When a wet vacuum's tank has taken enough water, a float must shut the fan's intake. Heights are from the float's resting plane.
- The intake seat faces down at 90.5 mm: a flat ring, 37 mm inside and 41 mm outside.
- Five upright guides leave a circle of 67.6 mm at the bottom, widening to 69 mm at the top.
- The hose port's lower edge is at 55 mm. The intake must be shut with the water at least 10 mm below that.
- Up to 30 L/s of air passes over the float's top on its way to the seat. That alone must not lift it.
- Suction of up to 14 kPa holds it shut. It must fall back when the motor stops.
- Dirty cold water, some detergent.
- 200,000 a year.

A tall float shuts early, and that is what the port's height asks for. I make it a cup with its closed end up, so that it traps air: 66 mm across, 55 mm high, in PP with 2.5 mm walls.

It weighs 30 g and sinks 30 / 34.2 = 0.9 cm. It meets the seat after 35.5 mm of rise, with the water at 44.3 mm, 10.7 mm below the port.

Thinner walls would save plastic, but the weight is useful. At 30 L/s I estimate 4 m/s past the top, which can lift with roughly 0.6 × 4² × 0.0032 = 0.03 N against a weight of 0.29 N.

The crown is flat over about 54 mm and rounded at the edge, so it covers the 41 mm seat even when it sits off centre. Suction holds it there with 15 N; without suction it drops.

The sides taper by 1°, which frees it from both the guides and a plain mould core.

CAD program (CadQuery, mm):

```python
"""Float."""

import math
import cadquery as cq

DRAFT = 1  # as a rule
FLOAT_D = 66
FLOAT_H = 55
FLOAT_WALL = 2.5


def tan(angle):
    return math.tan(math.radians(angle))


def make_float():
    top_r = FLOAT_D / 2 - FLOAT_H * tan(DRAFT)
    return (
        cq.Workplane("XZ")
        .polyline([(0, 0), (FLOAT_D / 2, 0), (top_r, FLOAT_H), (0, FLOAT_H)])
        .close()
        .revolve(360, (0, 0, 0), (0, 1, 0))
        .edges(">Z")
        .fillet(5)
        .faces("<Z")
        .shell(-FLOAT_WALL)
    )


result = make_float()
```
